Tools bolt to this flange at the end of a robot arm, and it must also be the elastic body for strain gauges that measure force and torque in all six directions. Its face follows ISO 9409-1-50-4-M6; measured back from that face, a fixed housing surrounds it with a 63.5 mm bore from 6.5 mm and a 63.08 mm bore from 14 mm to a ledge at 19 mm, which has a 50 mm opening and four 3.4 mm holes on 56.6 mm in line with the M6 threads. It carries 5 kg and must survive 125 N across the tool axis, 155 mm in front of the face; splashes must not pass the gap, tools are changed often, and 3,500 a year are needed.

One piece does both jobs, so no joint can slip between tool and gauges. The 12 mm face plate stands on a 26 mm hub. Behind a 2 mm slit, four spokes tie the hub to an outer ring, which screws to the ledge.

The spokes are 5 x 5 mm. The overload makes 125 N x 0.172 m = 21 Nm at their plane. Two opposite spokes share it, and about a third of each half bends the root: 3.4 Nm over 20.8 mm³, or 160 MPa. 7075-T6 bears that with room to spare, and 3 mm radii ease the corners.

It is turned, slit and seal groove included, and the windows between the spokes are then milled. An O-ring in the groove closes the gap; it passes a little force to the housing, which calibration must take out. The M6 holes are tapped for wire inserts, since bare aluminium threads wear with each tool change.

The model, in build123d:

```python
"""Tool flange. The flange hangs by a hub and four spokes in a ring: the flexure of the force sensor.

Z is the tool axis and points back into the arm; the origin lies TOOL_LINK behind the tool face, which is thus at Z = -99.6.
"""

from build123d import *

TOOL_LINK = 99.6
PITCH = {2: 0.4, 3: 0.5, 4: 0.7, 5: 0.8, 6: 1, 7.3: 1, 8: 1.25}  # 7.3 takes an M6 wire insert
ISO_R, ISO_RECESS_R, ISO_RECESS, ISO_CIRCLE, ISO_PIN, ISO_THREAD = 31.5, 15.75, 6.2, 25, 6, 8
INSERT_D = 7.3
FLANGE_T, SENSOR_SLIT, SENSOR_T, SENSOR_HUB_R, SENSOR_RING_R, SPOKE_W = 12, 2, 5, 13, 25, 5
SENSOR_CIRCLE = 28.3
SENSOR_TOP = FLANGE_T + SENSOR_SLIT + SENSOR_T - TOOL_LINK
TOOL_O_RING = (61, 1.5)
TOOL_SEAL_Z = 9 - TOOL_LINK
DOWN = (Align.CENTER, Align.CENTER, Align.MAX)
FLIP = Rot(0, 180, 0)


def section(*corners, about=Plane.XZ):
    """Half section of a round piece, through corners (radius, height) or (radius, height, chamfer)."""
    points = []
    for before, corner, after in zip(corners[-1:] + corners, corners, corners[1:] + corners[:1]):
        here = Vector(corner[:2])
        points += [here + (Vector(p[:2]) - here).normalized() * corner[2] for p in (before, after)] if corner[2:] else [here]
    with BuildSketch(about) as half:
        with BuildLine():
            Polyline(*points, close=True)
        make_face()
    return half.sketch


def polar(r, angle, z=0):
    return Rot(0, 0, angle) * Pos(r, 0, z)


def spaced(count, start=0):
    return [start + k * 360 / count for k in range(count)]


def circle_of(count, r, z, start=0):
    return [polar(r, angle, z) for angle in spaced(count, start)]


def from_below(places):
    return [at * FLIP for at in places]


def drilled(d, deep):
    Cylinder(d / 2, deep, align=DOWN, mode=Mode.SUBTRACT)


def tap_drill_depth(d, deep):
    return deep + 2 * PITCH[d]


def tapped(d, deep):
    drilled(d, deep)
    drilled(d - PITCH[d], tap_drill_depth(d, deep))


ISO_PIN_AT = polar(ISO_CIRCLE, 270)


def sensor_windows():
    """The four windows that leave the sensor's spokes."""
    with BuildSketch(Plane.XY.offset(SENSOR_TOP)) as plan:
        Circle(SENSOR_RING_R)
        Circle(SENSOR_HUB_R + 0.5, mode=Mode.SUBTRACT)
        for angle in (0, 90):
            Rectangle(2 * ISO_R, SPOKE_W, rotation=angle, mode=Mode.SUBTRACT)
        fillet(plan.vertices(), 3)
    return plan.sketch


face, back = -TOOL_LINK, FLANGE_T - TOOL_LINK
groove_r, half = TOOL_O_RING[0] / 2, 1.1
with BuildPart() as flange:
    revolve(section(
        (0, face + ISO_RECESS), (ISO_RECESS_R, face + ISO_RECESS), (ISO_RECESS_R, face, 0.5), (ISO_R, face, 1),
        (ISO_R, TOOL_SEAL_Z - half), (groove_r, TOOL_SEAL_Z - half), (groove_r, TOOL_SEAL_Z + half), (ISO_R, TOOL_SEAL_Z + half),
        (ISO_R, back), (SENSOR_HUB_R, back), (SENSOR_HUB_R, back + SENSOR_SLIT), (ISO_R, back + SENSOR_SLIT),
        (ISO_R, SENSOR_TOP, 0.5), (0, SENSOR_TOP)), Axis.Z)
    extrude(sensor_windows(), -SENSOR_T, mode=Mode.SUBTRACT)
    with Locations(*circle_of(4, SENSOR_CIRCLE, SENSOR_TOP, 45)):
        drilled(3, SENSOR_T)
    with Locations(*from_below(circle_of(4, ISO_CIRCLE, face, 45))):
        tapped(INSERT_D, ISO_THREAD)
    with Locations(Pos(0, 0, face) * ISO_PIN_AT * FLIP):
        drilled(ISO_PIN, ISO_RECESS)

result = flange.part
```
